- Shuts two air chambers in the top of a soft swimmer's body (silicone, 40 Shore A), for good. Five are needed a year.
- Datum: centre of the body's top face, z upward.
- Openings: two half-rounds of radius 19.5 mm, their flats 1 mm either side of x = 0, corners 1.5 mm, floor at z -8. The lowest 3 mm must stay free for air.
- Six posts, 4 mm across, rise from the floor to z -2, at radius 11 mm, at 0° and ±45° from +x and from -x. They are there to hold the closure down.
- The head covers it with a recess 42.3 mm across and 1.2 mm deep.
- Load: 1 bar, or 56 N upward on each half.
- No rigid parts allowed.

The 56 N on each half would load a flat lid's bond in peel, so I want bonds that work in shear. Two half-round plugs reach 5 mm down into the openings, with 0.15 mm a side for wet silicone. Six pockets, 4.3 mm across and 3.15 mm deep, take the post ends over a 3 mm lap and leave about 3 mm of silicone above them.

The plate is 42 mm across and 1.2 mm thick. It laps the body by 1.5 mm round the openings, fills the head's recess and so centres the head. The material is silicone of 40 Shore A, like the body, so the bond cures to both. It is injected in the middle of the face that the head hides. Chamfers of 0.3 mm lead the plugs in.

The model, in build123d:

```python
"""Top closure. z = 0 is the body's base, so the brief's datum, the body's top face, lies at z = 19 (SEAM_Z)."""

import math
from build123d import *

BOND = 0.15  # room a side for wet silicone round the plugs and the post ends
LEAD = 0.3  # chamfer on the plugs' ends, the pockets' mouths and the plate's upper rim
SEAM_Z = 19
DIVIDER = 2
CHAMBER_H = 3
UPPER_R, UPPER_FLOOR = 19.5, 11  # radius of the openings, and height of their floor above the body's base
CHAMBER_CORNER = 1.5
POST_D, POST_R, POST_STEP = 4, 11, 45  # posts keep the flat chambers from ballooning
POST_LAP = 3  # each is bonded this deep into its closure, so that the bond is in shear
CLOSURE_T = 1.2
TOP_CLOSURE_D = 42
ON_FLOOR = (Align.CENTER, Align.CENTER, Align.MIN)


def corner_of(radius, flat, corner):
    """Centre of a half-round's upper corner, and the point where that corner meets the round."""
    centre = Vector(flat + corner, math.sqrt((radius - corner) ** 2 - (flat + corner) ** 2))
    return centre, centre * (radius / (radius - corner))


def half_round(radius, flat, corner, side=1):
    """A D with round corners; its flat stands off the middle by flat, on the side given."""
    centre, meet = corner_of(radius, flat, corner)
    crest = centre + (Vector(-1, 0) + meet.normalized()).normalized() * corner
    with BuildSketch(mode=Mode.PRIVATE) as sketch:
        with BuildLine():
            ThreePointArc((side * meet.X, -meet.Y), (side * radius, 0), (side * meet.X, meet.Y))
            for up in (1, -1):
                ThreePointArc((side * meet.X, up * meet.Y), (side * crest.X, up * crest.Y), (side * flat, up * centre.Y))
            Line((side * flat, centre.Y), (side * flat, -centre.Y))
        make_face()
    face = sketch.face()
    return face if face.normal_at().Z > 0 else -face


def chamber_pair(radius, z, room=0):
    """The two half-round chambers of one level, or with room, the plugs that close them."""
    return [Pos(0, 0, z) * half_round(radius - room, DIVIDER / 2 + room, CHAMBER_CORNER - room, side) for side in (1, -1)]


def post_places():
    return [(side * POST_R * math.cos(math.radians(a)), POST_R * math.sin(math.radians(a))) for side in (1, -1) for a in (-POST_STEP, 0, POST_STEP)]


with BuildPart() as part:
    with Locations((0, 0, SEAM_Z)):
        Cylinder(TOP_CLOSURE_D / 2, CLOSURE_T, align=ON_FLOOR)
    extrude(chamber_pair(UPPER_R, UPPER_FLOOR + CHAMBER_H, BOND), SEAM_Z - UPPER_FLOOR - CHAMBER_H)
    with Locations(Plane.XY.offset(UPPER_FLOOR + CHAMBER_H)), Locations(*post_places()):
        Cylinder(POST_D / 2 + BOND, POST_LAP + BOND, align=ON_FLOOR, mode=Mode.SUBTRACT)
    levels = part.edges().group_by(Axis.Z)
    chamfer(levels[0] + levels[-1], LEAD)

result = part.part
```
